When a loaded prosthetic knee starts to bend, rising oil must lift this valve and shut the main passage. Heights count up from the seat, a flat steel face that looks down.

- Seat: eight 2.2 mm ports on a radius of 4.45 mm, and a central guide bore of 2.1 mm.
- A leaf spring 2.8 mm below the seat carries the open valve, which needs 1.5 mm of lift.
- A pendulum's toe sweeps across the guide bore at 6.6 mm. It must pass over the open valve. Behind the toe's edge, at 6.9 mm, it catches a valve that has lifted by 0.9 mm.
- Very slow flow has to lift it, so its weight in oil (about 0.94 g/cm³) must be close to nothing.
- Shut, it holds 104 bar.
- 1,200 a year are needed.

Weight in oil decides the material. PA6, at about 1.13 g/cm³, is hardly heavier than the oil: this valve of 0.13 cm³ weighs only about 0.025 g there, and steel would weigh some 35 times as much.

A disc of 11.6 mm covers the ports, whose outer edge is at a radius of 5.55 mm, with 0.25 mm to spare. At 104 bar it is pressed up with 106 mm² x 10.4 = 1.1 kN. Spread over about 72 mm² of seat, that is 15 MPa, which nylon bears at a thickness of 1 mm.

The 2 mm stem rises 7.5 mm above the disc. Open, its tip is at 6.0 mm, 0.6 mm under the toe; lifted by 0.9 mm, it is at 6.9 mm and caught. The tip is chamfered. Under the disc a pip of 0.3 mm keeps it from clinging to the leaf. It is turned from rod.

CAD program (build123d, mm):

```python
"""Stance valve. z = 0 is the underside of its pip, which lies on the leaf, 2.8 below the seat, while the valve is open."""

from build123d import *

EDGE = 0.3
VALVE_D = 11.6
VALVE_DISC = 1
VALVE_STEM_D = 2
VALVE_TIP_D = 0.5
VALVE_HEIGHT = 8.8
VALVE_PIP = 0.3
VALVE_FACE = VALVE_PIP + VALVE_DISC
VALVE_OUT = [(0, 0), (VALVE_TIP_D, 0), (VALVE_STEM_D, VALVE_PIP), (VALVE_D, VALVE_PIP, EDGE), (VALVE_D, VALVE_FACE), (VALVE_STEM_D, VALVE_FACE),
             (VALVE_STEM_D, VALVE_HEIGHT, (VALVE_STEM_D - VALVE_TIP_D) / 2), (0, VALVE_HEIGHT)]


def corners(outside, inside=()):
    """A turned section as one closed run of (radius, z, radius of the arc that ends there), its chamfers cut."""
    arc = lambda p: p[2][1] if len(p) > 2 and isinstance(p[2], tuple) else 0
    back = list(inside)[::-1]
    run = [(p, arc(p)) for p in outside] + [(p, -arc(back[k - 1]) if k else 0) for k, p in enumerate(back)]
    spots, out = [Vector(p[0] / 2, p[1]) for p, _ in run], []
    for k, (p, radius) in enumerate(run):
        if len(p) > 2 and not isinstance(p[2], tuple):
            cuts = [spots[k] + (q - spots[k]).normalized() * p[2] for q in (spots[k - 1], spots[(k + 1) % len(run)])]
            out += [(c.X, c.Y, 0) for c in cuts]
        else:
            out.append((spots[k].X, spots[k].Y, radius))
    return out


def half_section(outside, inside=()):
    """The sketch that a turned piece is revolved from."""
    run = corners(outside, inside)
    with BuildSketch(Plane.XZ) as sketch:
        with BuildLine():
            for a, b in zip(run, run[1:] + run[:1]):
                RadiusArc(a[:2], b[:2], b[2]) if b[2] else Line(a[:2], b[:2])
        make_face()
    return sketch.sketch


with BuildPart() as valve:
    revolve(half_section(VALVE_OUT), Axis.Z)

result = valve.part
```
